- Joins a robot's swivel reducer to the turning ring of its slewing bearing.
- Datum: the reducer's screw face, z = 0. The reducer has a centring step 304 mm in diameter and 6 high, and 24 M12 screws on a 345 circle from below. Its case must be free to shift 0.3 mm any way while it is set true.
- A 10 x 24 dowel clocks the reducer. It is pressed 12 mm into the ring from below, on the 345 circle opposite the leads, and enters a 10.3 mm hole in the reducer.
- The bearing's underside is at z = 44, with a recess 374 in diameter and 5 deep. This joint must centre without play.
- M12 screws come down through the bearing on the same 345 circle, at 15° pitch.
- On one side, leads pass inward in a rubber comb 116 wide and 25 high, just under the bearing. The three bearing screws there are left out.
- A sheet sleeve, 2 thick, is screwed round the outside with seven M6 at z = 34. A cable chain runs at radius 192.5.
- Torque: 9,000 N m peak.
- 200 a year.

The ring's two joints have opposite duties: one must locate, the other must not. The top has a spigot 374.04 mm in diameter, pressed into the bearing's recess by 0.04. It is 6 mm high in a 5 mm recess, so it seats on its end face. The bore is 304.6 mm, 0.6 over the reducer's step, which has room for the shift. The dowel does not: in its 10.3 mm hole it stops the case after 0.15 mm toward or away from the leads, half of the 0.3 needed. The designer of the reducer's motor flange is asked to open this hole to 11 mm, 14 deep from the screw face. The dowel, which stands 12 mm out of the ring, then has 0.5 mm all round, and only the bore limits the shift. The ring's own dowel hole stays a press fit.

S355 plate, flame cut and milled, takes the threads and the press fit. The ring is 49 mm high and 380 outside; with its sleeve it clears the chain by 0.5.

Threads of 24 mm from below and 27 from above would meet in 49 mm, so the two rows are staggered by 7.5°. That leaves 21 screws on top. At about 6 kN of friction each, they hold 21 × 6 × 0.1725 = 22 kN m, over twice the peak.

The cable window is milled 25 mm deep from the top, and leaves a 24 mm bridge below.

The model, in FreeCAD:

```python
"""Torque ring. Here z is measured from the underside of the robot's base: the reducer's screw face, the brief's z = 0, is at 178."""

import math
import FreeCAD as App
import Part
from FreeCAD import Vector

LEAD_IN = 0.8
DOWEL = (10, 24)
PITCH = {6: 1, 12: 1.75}
UP = Vector(0, 0, 1)
DOWN = Vector(0, 0, -1)

MAIN_CIRCLE, MAIN_BOLTS = 345, 24  # size 450
PILOT_H = 6
CASE_DOWEL = (MAIN_CIRCLE / 2, 180)


def polar(r, angle, z=0):
    return Vector(r * math.cos(math.radians(angle)), r * math.sin(math.radians(angle)), z)


def circle_of(d, count, z, start=0):
    return [polar(d / 2, start + 360 * k / count, z) for k in range(count)]


def turned(profile):
    """A profile of (radius, z), revolved about z."""
    points = [Vector(r, 0, z) for r, z in profile]
    face = Part.Face(Part.makePolygon(points + points[:1]))
    return face.revolve(Vector(0, 0, 0), UP, 360)


def tap_drill(d, depth):
    """Diameter and full depth of the hole under a thread."""
    return round(d - PITCH[d], 1), depth + 3 * PITCH[d]


def tapped_holes(up, points, d, depth):
    """Threaded holes with their mouths at the points; up points out of the metal."""
    r = d / 2
    core, deep = tap_drill(d, depth)
    room = turned([(0, 1), (r, 1), (r, -depth), (core / 2, -depth), (core / 2, -deep), (0, -deep - 0.18 * core)])
    return [room.transformed(App.Placement(at, App.Rotation(UP, up)).toMatrix()) for at in points]


def plain_holes(up, points, d, depth):
    return [Part.makeCylinder(d / 2, depth + 1, at + up, up * -1) for at in points]


R_OUTPUT_Z, SETTING_PLAY = 45, 0.6  # the R reducer's output face, and the room in which its case and its output are set true
SLEW_Z = (222, 262)
FLANGE_TOP = 133
FLANGE_STEP_D = 304
RING_OUTSIDE = 380
SLEW_RECESS = (374, 5)
RING_PRESS = 0.04
RING_BORE, RING_SPIGOT = FLANGE_STEP_D + SETTING_PLAY, SLEW_RECESS[0] + RING_PRESS
RING_Z = (R_OUTPUT_Z + FLANGE_TOP, SLEW_Z[0] + SLEW_RECESS[1])
RING_WINDOW = (116, 25)  # for the cables, on the side -y
RING_SCREWS = [p for p in circle_of(MAIN_CIRCLE, 24, RING_Z[1]) if abs(p.x) > RING_WINDOW[0] / 2 or p.y > 0]
SLEEVE_SCREW_Z = 212
SLEEVE_SCREWS, CHAIN_END_SCREWS = (22.5, 67.5, 127.5, 187.5, 232.5), (307.5, 322.5)  # the last two also hold the chain's moving end

# ring with its pilot bore and the spigot of the bearing pilot
low, high = RING_Z
bore, spigot, outside = RING_BORE / 2, RING_SPIGOT / 2, RING_OUTSIDE / 2
ring = turned([
    (bore + LEAD_IN, low),
    (outside, low),
    (outside, high - PILOT_H),
    (spigot, high - PILOT_H),
    (spigot, high - LEAD_IN),
    (spigot - LEAD_IN, high),
    (bore + LEAD_IN, high),
    (bore, high - LEAD_IN),
    (bore, low + LEAD_IN),
])

# cable window
width, depth = RING_WINDOW
ring = ring.cut(Part.makeBox(width, 64, depth + 1, Vector(-width / 2, 8 - MAIN_CIRCLE / 2 - 32, high - depth)))

# fixture holes, by which the piece is screwed down on the mill
holes = plain_holes(UP, circle_of(MAIN_CIRCLE, 6, high), 8, high - low + 1)
ring = ring.cut(Part.makeCompound(holes))

# case screws
holes = tapped_holes(DOWN, circle_of(MAIN_CIRCLE, MAIN_BOLTS, low, 180 / MAIN_BOLTS), 12, 24)
ring = ring.cut(Part.makeCompound(holes))

# turntable screws
holes = tapped_holes(UP, RING_SCREWS, 12, 27)
ring = ring.cut(Part.makeCompound(holes))

# sleeve screws, from outside toward the z axis
holes = []
for angle in SLEEVE_SCREWS + CHAIN_END_SCREWS:
    holes += tapped_holes(polar(1, angle), [polar(outside, angle, SLEEVE_SCREW_Z)], 6, 12)
ring = ring.cut(Part.makeCompound(holes))

# dowel hole, tight
holes = plain_holes(DOWN, [polar(CASE_DOWEL[0], CASE_DOWEL[1] - 90, low)], DOWEL[0], DOWEL[1] / 2 + 1)
ring = ring.cut(holes[0])

result = ring.removeSplitter()
Part.show(result)
```
